One side of a robot's elbow turns in a thin ball bearing, 50 × 65 × 7 mm, whose outer ring is fixed in the arm's cheek, and the elbow needs a journal for it. From the elbow's flat side face, a recess 72 mm across goes 4 mm in, with six M3 threads on a 62 mm circle in its floor; the cheek begins 2.5 mm out, and the bearing fills 2.5 to 9.5. A band of leads, 14 × 7 mm, passes through the middle and twists as the joint turns through 180°. Sideways braking can load the journal with up to 1.1 kN; a year's need is 100.

The leads ask for a hole and the bearing for a round seat, so this is a short flanged tube. The flange fills the recess and ends flush. The journal stands 10 mm out of it and passes the bearing by 0.5 mm.

I bore it to 42, which leaves a 4 mm wall under the 50 mm seat. With 1.1 kN acting 6 mm from the flange, bending is 6,600 / 6,160 = 1.1 MPa, so room for the leads can come first. Both mouths of the bore are chamfered.

The screws are countersunk. An M3 cap head is 3 mm high and would hit the cheek across the 2.5 mm gap.

C45 is turned from tube, with journal and flange in one chucking so that they run true to each other. The seat is 49.98, a sliding fit. The ring is blackened.

The model, in CadQuery:

```python
"""Elbow ring: z runs outward from the floor of the recess, so the elbow's side face is at z = 4."""

import cadquery as cq

CLEAR = {3: 3.4, 4: 4.5, 5: 5.5, 6: 6.6, 8: 9, 10: 11}
SUNK_HEAD = 2.24  # ISO 10642: head diameter over thread diameter
PLAY = 0.04  # off a spigot's diameter
LEAD_IN = 0.5

B61810 = (50, 65, 7)

bore, flange, t, length, circle, count = 42, 72, 4, 14, 62, 6

idle_outside = [
    (flange - PLAY - 1, 0),
    (flange - PLAY, LEAD_IN),
    (flange - PLAY, t),
    (B61810[0] - 0.02, t),
    (B61810[0] - 0.02, length - LEAD_IN),
    (B61810[0] - 1, length),
]
idle_inside = [(bore + 2, 0), (bore, 1), (bore, length - 1), (bore + 2, length)]

ring = (
    cq.Workplane("XZ")
    .polyline([(d / 2, z) for d, z in idle_outside + idle_inside[::-1]])
    .close()
    .revolve(360, (0, 0, 0), (0, 1, 0))
)

# Clearance holes with a 90 degree seat at z = t
result = (
    ring.copyWorkplane(cq.Workplane("XY", origin=(0, 0, t)))
    .polarArray(circle / 2, 0, 360, count)
    .cskHole(CLEAR[3], SUNK_HEAD * 3, 90)
)
```
